A track drive needs a housing that holds its gearmotor and drive shaft in line, so that the belt never loads the gearbox. Distances run outward from the side plate's outer face.

- Plate: 42.5 mm hole, four M4 screws on a 56 mm circle, 40° above and below the horizontal.
- Gearmotor: 42 mm body from inside, front face at 4 mm, pilot 25 × 2, four M4 threads on a 35 mm circle.
- Drive shaft: two 6801 bearings (12 × 21 × 5) centred at 12.5 and 27.5; its 15 mm head sits inboard of them. Outside them a 15 × 21 × 3 lip seal.
- The sprocket turns round the housing from 16 mm outward with a 29.2 mm bore; its bolt heads begin at 13 mm. The belt on it is 64 mm across inside, and its inner edge runs at 6 mm. The hub's 15 mm boss reaches in to 30.1 mm, and the seal runs on it; the hub's 29 mm shoulder closes the space at 34.5 mm.

The belt pulls up to 134 N at 26 mm, with 4.5 N m of torque. The place is muddy. 60 a year.

The belt's middle at 26 mm lies between the bearings, so the outer one takes 13.5/15 of the pull, about 121 N, and nothing bends the gearbox shaft. All seats share one axis, which calls for turning. I use 6061 bar.

A 66 mm flange, 4 mm thick, lies on the plate and ends 2 mm short of the belt's edge. Its 42.5 mm pocket takes the gearbox, and a 4 mm web behind it has the 25 mm pilot and the motor's screw holes. The web ends at 8 mm, so its screw heads stay clear of the turning bolts.

From there a 27 mm nose reaches into the sprocket with 1.1 mm free all round, and ends at 34 mm, 0.5 mm short of the hub's shoulder. Its wall round the bearings is 3 mm. The pull bends its root with 134 × 18 = 2.4 N m, only 2 MPa in that wall. Between the root and the pilot's inner corner just 1.4 mm is left: there it is 2.4 N m / 750 mm³, about 3 MPa, and even ten times that, for the sharp corners, is far below the 240 MPa at which 6061-T6 yields.

A land with an 18.5 mm bore from 15 to 25 mm gives each bearing its shoulder. The outer seat runs on to the nose's end and takes the seal at the same diameter.

The model, in CadQuery:

```python
"""Bearing housing."""

from math import cos, radians, sin
import cadquery as cq

SIDES = (-1, 1)
lead_in = 0.5
clear = {2: 2.4, 3: 3.4, 4: 4.5, 5: 5.5, 8: 8.4}  # clearance holes
hub_bearing = (12, 21, 5)  # 6801
half_width = 100
plate_t = 4
plate_out = half_width + plate_t
gear_d = 42
gear_pcd = 35
gear_play = 0.5
gear_boss_d = 25
gear_holes = [(gear_pcd / 2 * cos(radians(90 * k)), gear_pcd / 2 * sin(radians(90 * k))) for k in range(4)]
housing_d, housing_t, housing_cup_d, housing_web, housing_nose_d, housing_l = 66, 4, 48, 4, 27, 34
housing_pcd, housing_screw_angle, housing_bore, housing_pilot_l = 56, 40, 18.5, 3
housing_screws = [(u * housing_pcd / 2 * cos(radians(housing_screw_angle)), v * housing_pcd / 2 * sin(radians(housing_screw_angle))) for u in SIDES for v in SIDES]
hub_bearing_xs = (114, 129)
hub_seat_d = hub_bearing[1] - 0.01

housing_land = (hub_bearing_xs[0] + hub_bearing[2] - plate_out, hub_bearing_xs[1] - plate_out)

cup, pilot_end = housing_t + housing_web, housing_t + housing_pilot_l

# half section (radius, z): up the outside, then down the bore
profile = [
    ((gear_d + gear_play) / 2, 0),
    (housing_d / 2, 0),
    (housing_d / 2, housing_t - lead_in),
    (housing_d / 2 - lead_in, housing_t),
    (housing_cup_d / 2, housing_t),
    (housing_cup_d / 2, cup - lead_in),
    (housing_cup_d / 2 - lead_in, cup),
    (housing_nose_d / 2, cup),
    (housing_nose_d / 2, housing_l - lead_in),
    (housing_nose_d / 2 - lead_in, housing_l),
    (hub_seat_d / 2 + lead_in, housing_l),
    (hub_seat_d / 2, housing_l - lead_in),
    (hub_seat_d / 2, housing_land[1]),
    (housing_bore / 2, housing_land[1]),
    (housing_bore / 2, housing_land[0]),
    (hub_seat_d / 2, housing_land[0]),
    (hub_seat_d / 2, pilot_end + lead_in),
    (hub_seat_d / 2 + lead_in, pilot_end),
    (gear_boss_d / 2, pilot_end),
    (gear_boss_d / 2, housing_t + lead_in),
    (gear_boss_d / 2 + lead_in, housing_t),
    ((gear_d + gear_play) / 2, housing_t),
]
housing = cq.Workplane("XZ").polyline(profile).close().revolve(360, (0, 0), (0, 1))

screw_holes = cq.Workplane("XY").pushPoints(gear_holes + housing_screws).circle(clear[4] / 2).extrude(cup)

result = housing.cut(screw_holes)
```
